We need a ten-inch propeller with 4.5 inches of pitch that lifts when it turns anticlockwise, seen from above. It must give 10 N at 8,000 rpm for no more than 0.18 N m, and it hovers at 5,600.

It is clamped on an M6 stud between a flat ring of 12 mm diameter below and a nut of 11.5 mm above. The stud stands 15 mm above the lower ring, and the nut needs 7 mm of it. The next rotor's axis is 460 mm away.

Crews break these on branches and gravel and pay for new ones, so the piece price counts. Each aircraft carries two of this hand, which makes 300 a year before spares.

Spares make the piece price matter, so it is moulded in one shot, in glass-filled nylon for stiffness. The stud leaves 15 - 7 = 8 mm for the hub. That is 13 mm across, wider than both clamping faces, with a 6.1 mm bore and 1 degree of draft either way from the parting line.

Two blades reach a radius of 127 mm. From 40 mm outward their angle follows the pitch: at 70 mm, 2π x 70 x tan 14.5° = 114 mm. Further in I hold it to 25 degrees or less. True pitch at 26 mm would need 35 degrees, and the 20.5 mm chord would stand 12 mm high beside an 8 mm hub.

The chord is widest, 28 mm, at a radius of 55. Thickness grows from about 1.2 mm at the tip to 3.6 mm near the hub, as the bending does. The nose is round, and the trailing edge stays at 0.6 mm so that the mould fills. Thrust and torque are to be tested.

The model, in build123d:

```python
"""Propeller CCW."""

import math
from build123d import *

HUB_D, HUB_H, HUB_BORE, HUB_DRAFT = 13, 8, 6.1, 1
BLADE_EDGE = 0.6  # each propeller is balanced by scraping its heavier blade; the trailing edge is the thinnest that the mould fills
BLADE = (  # 10 x 4.5 inch: radius, chord, angle, thickness, height of the leading edge
    (4, 9, 0, 4.4, -1.2), (14, 13, 15, 3.8, 1.2), (26, 20.5, 25, 3.2, 4), (40, 26, 24.4, 2.8, 5), (55, 28, 18.3, 2.5, 5),
    (70, 27, 14.5, 2.2, 4.8), (85, 24, 12, 2, 4.5), (100, 19.5, 10.3, 1.7, 4.2), (112, 14.5, 9.2, 1.5, 3.8), (121, 9.5, 8.5, 1.3, 3.4), (127, 4, 8.1, 1.1, 3))


def turned(profile):
    """The solid of a half section, given as (radius, height) corners."""
    with BuildPart() as piece:
        with BuildSketch(Plane.XZ):
            Polygon(*profile, align=None)
        revolve(axis=Axis.Z)
    return piece.part


def blade_section(radius, chord, angle, thickness, lead, hand):
    """A round-nosed, flat-bottomed aerofoil, thickest a third of the way back."""
    half, drop = hand * chord / 2 * math.cos(math.radians(angle)), chord * math.sin(math.radians(angle))

    def spot(back, height):
        """That share of the chord behind the nose, and that far over the chord."""
        return (half * (1 - 2 * back), lead - back * drop + height)

    with BuildSketch(Plane.YZ.offset(radius)) as section:
        with BuildLine():
            Bezier(spot(0, 0), spot(0, 0.8 * thickness), spot(0.45, 1.3 * thickness), spot(1, BLADE_EDGE / 2))
            Line(spot(1, BLADE_EDGE / 2), spot(1, -BLADE_EDGE / 2))
            Bezier(spot(1, -BLADE_EDGE / 2), spot(0.1, -0.15 * thickness), spot(0, -0.35 * thickness), spot(0, 0))
        make_face()
    return section.sketch


hand = 1

with BuildPart() as blade:
    loft([blade_section(*row, hand) for row in BLADE])
parting, slope = BLADE[0][4], math.tan(math.radians(HUB_DRAFT))
with BuildPart() as prop:
    add(turned([(0, -HUB_H / 2), (HUB_D / 2 - slope * (HUB_H / 2 + parting), -HUB_H / 2), (HUB_D / 2, parting),
                (HUB_D / 2 - slope * (HUB_H / 2 - parting), HUB_H / 2), (0, HUB_H / 2)]))
    with PolarLocations(0, 2):
        add(blade.part)
    Hole(HUB_BORE / 2)

result = prop.part
```
